A robot's drive wheel hangs on a trailing arm, and this part holds the coil spring that presses the arm down and ends the arm's upward travel. Take the top of the 5 mm base plate as zero; the plate has a 5.5 mm hole on the part's axis. The arm pivots 13 mm up and 150 mm ahead of that axis. Its top face lies 33 mm up when level, and it swings 7 degrees each way. The part passes through a slot in the arm, 12 mm across and 19 mm along it. The spring is 22 mm outside and 18.4 mm inside, stands on the arm, and must be held to 58 mm, where it pushes with 45 N. A hard landing drives the arm up with about 300 N. Indoor use; 200 a year.

One turned piece can do three jobs: hold the spring's top, guide it, and stop the arm. I turn it from free-cutting steel bar and zinc it.

The head is 26 mm across and 4 mm thick, so it covers the 22 mm spring. Its underside stands 33 + 58 = 91 mm over the plate, which makes the post 95 mm long. Below it a 17 mm guide leaves the spring 0.7 mm a side.

The guide ends in a shoulder wider than the 12 mm slot, and this shoulder is the stop. At 7 degrees the arm's top reaches 13 + 20.1 + 158.5 x tan 7° = 52.6 mm at the guide's far edge, so the shoulder sits there. The 10 mm stem below passes the slot with 1 mm a side.

An M5 thread, 10 mm deep, takes a screw from under the plate. The landing load meets the shoulder at its far edge, 8.5 mm off the axis, and the tilted arm also pushes sideways there with 300 x tan 7° = 37 N, 52.6 mm over the plate. Friction aside, the stem around the thread bears 5 MPa of pull and (300 x 8.5 + 37 x 52.6) / 92 = 49 MPa of bending. That makes about 54 MPa, and drawn bar of this steel yields above 300 MPa.

The part in FreeCAD (millimetres):

```python
"""Spring post. Its z runs down from the top of the head, so the base plate's top lies at z = 95; the heights among the constants count from the floor."""

import math

import FreeCAD as App
import Part
from FreeCAD import Vector

PLATE_Z = 68
PLATE_T = 5
PLATE_TOP = PLATE_Z + PLATE_T
SWING = 7
PIVOT_Y = -100
PIVOT_Z = 86
SWING_TOP = 106
SPRING_Y = 50
SPRING_D = 22
SPRING_FITTED = 58
SPRING_GUIDE = 17

PITCH = {2: 0.4, 2.5: 0.45, 3: 0.5, 4: 0.7, 5: 0.8, 6: 1, 8: 1.25, 10: 1.5}
Z = Vector(0, 0, 1)


def stepped(steps, edge=0.5):
    """The flank of a shaft from (diameter, end) steps, chamfered at both ends."""
    points, z = [], 0
    for d, end in steps:
        points += [(d / 2, z), (d / 2, end)]
        z = end
    (r0, z0), (r1, z1) = points[0], points[-1]
    return [(r0 - edge, z0), (r0, z0 + edge), *points[1:-1], (r1, z1 - edge), (r1 - edge, z1)]


BUMP_Z = round(PIVOT_Z + (SWING_TOP - PIVOT_Z) / math.cos(math.radians(SWING)) + (SPRING_Y - PIVOT_Y + SPRING_GUIDE / 2) * math.tan(math.radians(SWING)), 1)  # the post's shoulder ends the bump travel
SPRING_POST_TOP = SWING_TOP + SPRING_FITTED + 4

length = SPRING_POST_TOP - PLATE_TOP
outer = stepped([(SPRING_D + 4, 4), (SPRING_GUIDE, SPRING_POST_TOP - BUMP_Z), (10, length)])
points = [Vector(r, 0, z) for r, z in outer + [(0, length), (0, 0)]]
profile = Part.Face(Part.makePolygon(points + points[:1]))
round_piece = profile.revolve(Vector(0, 0, 0), Z, 360)


def drill(part, d, depth, point, way):
    """Cuts a blind tapped hole that ends in the drill's point."""
    part = part.cut(Part.makeCylinder(d / 2, depth, point, way))
    # Diameter and full depth of the drill that goes first.
    pilot_d, pilot_depth = d - PITCH[d], depth + 3 * PITCH[d]
    part = part.cut(Part.makeCylinder(pilot_d / 2, pilot_depth, point, way))
    return part.cut(Part.makeCone(pilot_d / 2, 0, 0.3 * pilot_d, point + way * pilot_depth, way))


result = drill(round_piece, 5, 10, Vector(0, 0, length), -Z)
Part.show(result)
```
